Standing over a fixed nylon tower, this gear lifts the drive of a small servo from the lower level of its gearbox to the upper one. Take z from the lower face of its teeth: the tower, 6.4 mm across, ends in a brass bush at z 4.45; the driving pinion (12 teeth, module 0.3, 20°, shift +0.6, top at z 1.55) is 9.4 mm away, and above it on the same axis turn a 6.5 mm pinion from z 1.6 and a 15.6 mm wheel from z 6.5. The reduction is 4.25:1. A steel pinion with a 3.025 mm ground seat is pressed in from above, its teeth starting at z 6.25, and must take about 0.3 N·m at stall in both directions; 20,000 a year, greased.

The shape is a wheel with a hollow hat. A reduction of 4.25:1 gives 51 teeth. Their natural centre distance is 9.45 mm, so a shift of −0.76 against the pinion's +0.6 brings it to 9.4 mm. The rim is 1.3 mm thick and passes 0.3 mm under the 6.5 mm pinion.

The hub is 9 mm across and 6.25 mm high, so it ends 0.25 mm below the upper wheel. Its 6.9 mm recess clears the tower by 0.25 mm a side and leaves a 1.05 mm wall. The web at the top is 1.75 mm thick. Its underside, at z 4.5, rests on the brass bush, and its 3.0 mm bore grips the pinion with 0.025 mm of interference. I estimate that this holds 0.48 N·m at the loosest; that is to be tested.

It is 16MnCr5, turned, hobbed and case-hardened. The quench moves the bore, so it is ground to 3.0 mm H6 afterwards; without that the grip on the pinion can't be relied on. The tooth roots lie at 14.1 mm, well outside the hub, so the hob runs out freely over it.

The part in CadQuery (millimetres):

```python
"""Second gear. Its hollow hub stands over the deck's tower and lifts the pinion to the top level."""

import math
import cadquery as cq


class Teeth:
    def __init__(self, module, count, shift, tip, backlash=0.0, pressure=20):
        self.module = module
        self.count = count
        self.shift = shift
        self.tip = tip
        self.backlash = backlash
        self.pressure = pressure


LEAD_IN = 0.3
WHEEL_2 = Teeth(0.3, 51, -0.76, 15.4, 0.065)
DEDENDUM, HOB_TIP_R = 1.25, 0.38  # in modules
WHEEL_2_T = 1.3
WHEEL_2_BORE = 3.0
HUB_2_D = 9.0
HUB_2_H = 6.25
HUB_2_BORE = 6.9
HUB_2_WEB = 1.75


def polar(radius, angle):
    return (radius * math.cos(angle), radius * math.sin(angle))


def involute(teeth, inner_d):
    """Radius and angle from the tooth's middle, along a flank from that diameter to the tip."""
    pressure, pitch_r = math.radians(teeth.pressure), teeth.module * teeth.count / 2
    thickness = teeth.module * (math.pi / 2 + 2 * teeth.shift * math.tan(pressure)) - teeth.backlash
    radii = [(inner_d + (teeth.tip - inner_d) * (k / 5) ** 1.5) / 2 for k in range(6)]
    rolls = [math.acos(min(pitch_r * math.cos(pressure) / r, 1)) for r in radii]
    return [(r, thickness / (2 * pitch_r) + math.tan(pressure) - pressure - math.tan(a) + a) for r, a in zip(radii, rolls)]


def root_fillet(teeth):
    """Radius and angle from the tooth's middle, along the curve that the hob's round tip leaves, from the root to the flank."""
    pressure, pitch_r, tip_r = math.radians(teeth.pressure), teeth.module * teeth.count / 2, HOB_TIP_R * teeth.module
    depth = (DEDENDUM - teeth.shift) * teeth.module - tip_r
    land = teeth.module * (math.pi / 4 - (DEDENDUM - HOB_TIP_R) * math.tan(pressure)) - tip_r / math.cos(pressure) + teeth.backlash / 2
    points = []
    for normal in (math.radians(a) for a in (90, 55, 35, 25, teeth.pressure)):
        rolled = depth / math.tan(normal)
        x, y = rolled + tip_r * math.cos(normal), pitch_r - depth - tip_r * math.sin(normal)
        points.append((math.hypot(x, y), math.pi / teeth.count - math.atan2(x, y) + (rolled - land) / pitch_r))
    return points


def toothed(teeth):
    """The section of a gear, its first tooth on +x."""
    root = root_fillet(teeth)
    flank = involute(teeth, 2 * root[-1][0])
    pitch = 2 * math.pi / teeth.count
    section = cq.Workplane("XY").moveTo(*polar(flank[0][0], -flank[0][1]))
    for turn in (n * pitch for n in range(teeth.count)):
        rising, falling = [polar(r, turn - a) for r, a in flank], [polar(r, turn + a) for r, a in reversed(flank)]
        gap = [polar(r, turn + a) for r, a in root[-2::-1]] + [polar(r, turn + pitch - a) for r, a in root[:-1] + flank[:1]]
        section = (
            section.spline(rising[1:], includeCurrent=True)
            .threePointArc(polar(teeth.tip / 2, turn), falling[0])
            .spline(falling[1:], includeCurrent=True)
            .spline(gap, includeCurrent=True)
        )
    return section.close()


def seat(diameter, depth):
    """A flat-bottomed hole with its lead-in; the mouth is at z = 0."""
    r = diameter / 2
    return (
        cq.Workplane("XZ")
        .polyline([(0, 0), (r + LEAD_IN, 0), (r, -LEAD_IN), (r, -depth), (0, -depth)])
        .close()
        .revolve(360, (0, 0, 0), (0, 1, 0))
    )


hub = cq.Workplane("XY").circle(HUB_2_D / 2).extrude(HUB_2_H).faces(">Z").edges().chamfer(LEAD_IN)

result = (
    toothed(WHEEL_2)
    .extrude(WHEEL_2_T)
    .union(hub)
    .cut(seat(HUB_2_BORE, HUB_2_H - HUB_2_WEB).rotate((0, 0, 0), (1, 0, 0), 180))
    .cut(seat(WHEEL_2_BORE, HUB_2_H).translate((0, 0, HUB_2_H)))
)
```
